- One of two hinges for the top lid of a robot vacuum cleaner; opens 95° and must stop there by itself.
- Datum: pivot axis at the hinge's middle; x forward, y up, lid shut.
- Fixed rear panel: its front edge is at x 6.7, from y 3.5 to 6. The seam to the lid is only 0.6 wide.
- Lid: polycarbonate, underside at y 3.5, with a seat 13.2 wide and 0.3 deep from x 9.4 to 20.1.
- Deck: y 0.3 to 3.3, with a slot 13.6 wide from x −7.5 to 20.5.
- Bearings: open grooves 4.2 wide on both sides, from 6.8 to 11 mm off the middle, closed from above.
- Load: 5 N at the lid's front, 230 mm from the pivot, pushed past the stop and shared by both hinges.
- 400,000 a year.

The pivot lies behind the seam and under a fixed panel, so a straight arm would hit the panel's edge. That edge is √(6.7² + 6²) = 9 mm from the pivot. I lead the arm round it as a goose neck, an arc about the pivot with 13.2 mm inner and 19 mm outer radius. The arc keeps 4.2 mm clear at every angle.

A lug on the neck stands 5.4 mm out and meets the deck's underside, just ahead of the slot, at 95°. Past the stop each hinge takes 2.5 × 230 = 575 N mm. On the 13 × 5.8 mm neck, cored as it is, that gives about 8 MPa.

It is moulded in polycarbonate, so that its foot can be welded into the lid. Neck and spoke are cored from both sides to a 3 mm web, with walls of 1.5 to 2 mm. The 4 mm pegs are moulded on.

CAD program (CadQuery, mm):

```python
"""Lid hinge. A goose neck about z; x is forward and y up. The lug on its neck meets the underside of the deck when the lid is open."""

from math import asin, atan2, cos, degrees, hypot, radians, sin, sqrt, tan
import cadquery as cq

DRAFT = 0.6
DECK_Z = 82.3
DECK_WALL = 3
LID_UNDER = 82.5
SEAM_Y = -58
SEAM_GAP = 0.6
HINGE_W = 13
HINGE_Y = -65
HINGE_Z = 79
HINGE_R = 19
HINGE_PEG = 4
LID_SWING = 95
HINGE_T, HINGE_SPOKE, HINGE_LUG, HINGE_FOOT = 5.8, 2.3, 5.4, (9.5, 20)  # the foot's ends lie so far ahead of the pegs


def rim(bearing, r):
    return r * sin(radians(bearing)), r * cos(radians(bearing))


def turned(angle, x, y):
    """The point (x, y) turned about the pegs."""
    a = radians(angle)
    return x * cos(a) - y * sin(a), x * sin(a) + y * cos(a)


def across(r, y):
    """Where a line at height y leaves the circle of radius r."""
    return sqrt(r**2 - y**2), y


def toward(point, r):
    """The point at radius r in the direction of another."""
    k = r / hypot(*point)
    return point[0] * k, point[1] * k


def midway(centre, start, end):
    """The middle of the arc from start to end."""
    x, y = (start[0] + end[0]) / 2 - centre[0], (start[1] + end[1]) / 2 - centre[1]
    k = hypot(start[0] - centre[0], start[1] - centre[1]) / hypot(x, y)
    return centre[0] + x * k, centre[1] + y * k


def cone(r, z0, z1):
    """A round post that narrows toward z1."""
    return cq.Workplane(obj=cq.Solid.makeCone(r, r - (z1 - z0) * tan(radians(DRAFT)), z1 - z0, cq.Vector(0, 0, z0)))


reach, rise = SEAM_Y - SEAM_GAP / 2 - HINGE_Y, LID_UNDER - HINGE_Z
spoke = degrees(atan2(rise, reach) - asin(HINGE_SPOKE / hypot(reach, rise))) - LID_SWING - 3
inner = HINGE_R - HINGE_T
neck_end = 90 + LID_SWING + 14
lug_back, lug_tip = HINGE_R - 3, HINGE_R + HINGE_LUG
lug_low, lug_top = -4.5, DECK_Z - DECK_WALL - HINGE_Z - 0.01
foot_low, foot_high = rise - 1.2, rise + 0.3

# centres of the fillets where foot, spoke and lug meet the neck
AXIS = (0, 0)
lug_x, lug_y = across(HINGE_R + 0.9, lug_top + 0.9)
lug_fillet = turned(-LID_SWING, lug_x, lug_y)
foot_outer = across(HINGE_R + 0.9, foot_low - 0.9)
foot_inner = across(inner - 1.6, foot_low - 1.6)
spoke_x, spoke_y = across(inner - 1.6, HINGE_SPOKE + 1.6)
spoke_front = turned(spoke, spoke_x, spoke_y)
spoke_back = turned(spoke, spoke_x, -spoke_y)


def neck(z):
    """The drafted outline of neck, lug, foot and spoke at height z."""
    d = z * tan(radians(DRAFT))
    start = turned(-LID_SWING, (lug_low + d) / tan(radians(-16)), lug_low + d)
    path = [  # each point, with the centre of the arc that leads to it
        (turned(-LID_SWING, lug_tip - d, lug_low + d), None),
        (turned(-LID_SWING, lug_tip - d, lug_top - d), None),
        (turned(-LID_SWING, lug_x, lug_top - d), None),
        (toward(lug_fillet, HINGE_R - d), lug_fillet),
        (toward(foot_outer, HINGE_R - d), AXIS),
        ((foot_outer[0], foot_low + d), foot_outer),
        ((HINGE_FOOT[1] - d, foot_low + d), None),  # foot in the lid
        ((HINGE_FOOT[1] - d, foot_high - d), None),
        ((HINGE_FOOT[0] + d, foot_high - d), None),
        ((HINGE_FOOT[0] + d, foot_low + d), None),
        ((foot_inner[0], foot_low + d), None),
        (toward(foot_inner, inner + d), foot_inner),
        (toward(spoke_front, inner + d), AXIS),
        (turned(spoke, spoke_x, HINGE_SPOKE - d), spoke_front),
        (turned(spoke, 0, HINGE_SPOKE - d), None),
        (turned(spoke, 0, -HINGE_SPOKE + d), None),
        (turned(spoke, spoke_x, -HINGE_SPOKE + d), None),
        (toward(spoke_back, inner + d), spoke_back),
        (rim(neck_end + 2, inner + d), AXIS),
    ]
    outline = cq.Workplane("XY", origin=(0, 0, z)).moveTo(*start)
    for end, centre in path:
        if centre is None:
            outline = outline.lineTo(*end)
        else:
            outline = outline.threePointArc(midway(centre, start, end), end)
        start = end
    return outline.close().val()


def notch(z):
    """The clearance behind the neck's end and the lug at height z."""
    d = z * tan(radians(DRAFT))
    corners = [
        (x, -x * tan(radians(14)) + d / cos(radians(14))) for x in (10, lug_back + d)
    ] + [(lug_back + d, -8), (10, -8)]
    points = [turned(-LID_SWING, x, y) for x, y in corners]
    return cq.Workplane("XY", origin=(0, 0, z)).polyline(points).close().val()


# the right half, from the middle plane outward
half = cq.Workplane(obj=cq.Solid.makeLoft([neck(0), neck(HINGE_W / 2)], True))
half = half.cut(cq.Workplane(obj=cq.Solid.makeLoft([notch(0), notch(HINGE_W / 2)], True)))
hub = cone(HINGE_SPOKE + 0.2, 0, HINGE_W / 2).rotate((0, 0, 0), (0, 0, 1), spoke)
heel = (  # the neck's outer corner, just behind the lug
    cq.Workplane("XY")
    .polyline([rim(neck_end, 17.5), rim(neck_end, 22), rim(neck_end - 6, 22), rim(neck_end - 6, 17.5)])
    .close()
    .extrude(HINGE_W / 2, taper=DRAFT)
    .intersect(cone(HINGE_R, 0, HINGE_W / 2))
)
half = half.union(hub).union(heel)

# neck and spoke are cored out from both sides
core_mid = HINGE_R - HINGE_T / 2
core_depth = HINGE_W / 2 - 1.5
core_draft = core_depth * tan(radians(1))
neck_core = (
    cq.Workplane("XZ")
    .polyline(
        [
            (-core_mid - 0.9, -HINGE_W / 2),
            (-core_mid + 0.9, -HINGE_W / 2),
            (-core_mid + 0.9 - core_draft, -1.5),
            (-core_mid - 0.9 + core_draft, -1.5),
        ]
    )
    .close()
    .revolve(360, (0, 0, 0), (0, 1, 0))
)
core_span = (
    cq.Workplane("XY", origin=(0, 0, -HINGE_W / 2))
    .polyline([(0, 0), rim(90 + LID_SWING + 7, 40), (40, -40), (40, rise - 2)])
    .close()
    .extrude(core_depth, taper=1)
)
spoke_core = (
    cq.Workplane("XY", origin=(0, 0, -HINGE_W / 2))
    .center((4 + core_mid) / 2, 0)
    .rect(core_mid - 4, 1.6)
    .extrude(core_depth, taper=1)
    .rotate((0, 0, 0), (0, 0, 1), spoke)
)
half = half.cut(neck_core.intersect(core_span).union(spoke_core).mirror("XY"))

half = half.union(cone(HINGE_PEG / 2, HINGE_W / 2 - 0.5, 10.5))

result = half.union(half.mirror("XY"))
```
